The middle one of three nested wrist shafts is yours. It carries 90 N m at peak, at 1400 rpm, from a spur wheel to a mitre gear.

Datum is the rear face of its rear bearing. Three 6007 bearings (35 x 62 x 14) sit at 0, 974 and 1036. The wheel takes 14 to 47 and the gear 1051 to 1081, both bored 35 with 10 mm keyways. A seal's lip runs between 989 and 996. The gear must not creep forward, nor the middle bearing backward. From 53 to 964 an outer tube and its reducer's input, both of 38 bore, surround it.

Inside turns a 20 mm shaft, steadied by two bushes, 23 outside and 20 long, at 180 to 200 and 886 to 906. Forward room ends at 1095. All bearings but the rear one, the seal and the gear come on from the front. We build 200 a year.

The inner shaft and the outer tube leave room for 35 outside and 22 inside. I turn it from C45 tube, 1086 long. Between the rear and middle bearings it whirls only near 5000 rpm, far above 1400.

Assembly shapes the outside. Only the short seats are ground to 35.012; the long shanks are relieved to 34.6. The seal's land is hardened against wear and ground to 34.9, so the bearing ring that passes over it doesn't touch it. Tapers lead on to each seat.

The bore is reamed to 23 for 200 from each end. The step at the bottom of each reamed length stops a bush.

Keyseats 25 long and 3.7 deep carry the torque. Under them only 2.3 mm of wall is left, the weakest place: at 90 N m it sees about 30 MPa. The key's flank sees 147 MPa at peak. Two circlip grooves hold the middle bearing and the gear.

CAD program (CadQuery, mm):

```python
"""A5 tube."""

import cadquery as cq

FOREARM_L = 1025
BEARING_PRESS = 0.012


def ground(start, lengths):
    """The outside of a ground shaft. lengths: (diameter, up to) in turn. A taper leads on to each seat, and in from both ends."""
    (first, _), (last, stop) = lengths[0], lengths[-1]
    corners = [(first / 2 - 0.3, start), (first / 2, start + 1.5)]
    for (d, z), (following, _) in zip(lengths, lengths[1:]):
        taper = round(4 * (following - d), 1)
        corners += [(d / 2, z - max(taper, 0)), (following / 2, z - min(taper, 0))]
    return [*corners, (last / 2, stop - 1.5), (last / 2 - 0.3, stop)]


KEY_L = 25
LOW_KEYS = {35: (10, 6, 3.7)}  # DIN 6885-3, for the sizes of the hollow shafts: width, height, depth in the shaft
CIRCLIPS = {35: (1.5, 33, 1.6, 3.9, 5.6)}  # DIN 471: thickness, groove diameter and width, radial width, lugs


def grooves(d, *starts):
    """Circlip grooves: diameter, from, to."""
    return [(CIRCLIPS[d][1], z, z + CIRCLIPS[d][2]) for z in starts]


ARM_BACK_X = -290
FORK_BACK_X = -422
CASE_X = ARM_BACK_X - 90
A5_APEX = -290
SLEEVE_FROM = 64
NECK_SLEEVE_TO = A5_APEX - FORK_BACK_X
A5_TUBE = (35, 22)
MITRE_FRONT = 33
STUB_D = 35
A5_TUBE_APEX = FOREARM_L + A5_APEX - CASE_X - 1  # along the tube
A5_TUBE_L = A5_TUBE_APEX - MITRE_FRONT + 5
A5_TUBE_GROOVES = grooves(STUB_D, A5_TUBE_APEX - NECK_SLEEVE_TO - 8 - CIRCLIPS[STUB_D][2], A5_TUBE_APEX - MITRE_FRONT)
A5_TUBE_KEYS = (32, A5_TUBE_APEX - MITRE_FRONT - 16)
STUB_SEAT_D, SEAL_LAND_D, RELIEF = STUB_D + BEARING_PRESS, STUB_D - 0.1, 0.4
NECK_BEARING_Z = A5_TUBE_APEX - NECK_SLEEVE_TO - 8
A5_TUBE_LAND = (NECK_BEARING_Z + 14, NECK_BEARING_Z + 26)
A5_TUBE_OUTSIDE = ground(0, [(STUB_SEAT_D, 48), (STUB_D - RELIEF, NECK_BEARING_Z - 6), (STUB_SEAT_D, A5_TUBE_LAND[0]), (SEAL_LAND_D, A5_TUBE_LAND[1]), (STUB_D - RELIEF, A5_TUBE_APEX - SLEEVE_FROM - 14), (STUB_SEAT_D, A5_TUBE_L)])
BUSH_D = 23
BUSH_DEPTH = 200

# The bore, reamed for a bush at both ends
bore_r, bush_r = A5_TUBE[1] / 2, BUSH_D / 2
cone_end = BUSH_DEPTH + 0.6 * (bush_r - bore_r)
inside = [
    (bush_r, A5_TUBE_L),
    (bush_r, A5_TUBE_L - BUSH_DEPTH),
    (bore_r, A5_TUBE_L - cone_end),
    (bore_r, cone_end),
    (bush_r, BUSH_DEPTH),
    (bush_r, 0),
]
profile = [*A5_TUBE_OUTSIDE, *inside]

piece = cq.Workplane("XZ").polyline(profile).close().revolve(360, (0, 0, 0), (0, 1, 0))

for d, z0, z1 in A5_TUBE_GROOVES:
    piece = piece.cut(cq.Workplane("XY", origin=(0, 0, z0)).circle(d).circle(d / 2).extrude(z1 - z0))

key_w, _, key_depth = LOW_KEYS[A5_TUBE[0]]
key_seat = (
    cq.Workplane("YZ", origin=(A5_TUBE[0] / 2 - key_depth, 0, 0))
    .rect(key_w, KEY_L)
    .extrude(key_depth + 1)
    .edges("|X")
    .fillet(key_w / 2 - 0.1)
)
for z in A5_TUBE_KEYS:
    piece = piece.cut(key_seat.translate((0, 0, z)))

result = piece
```
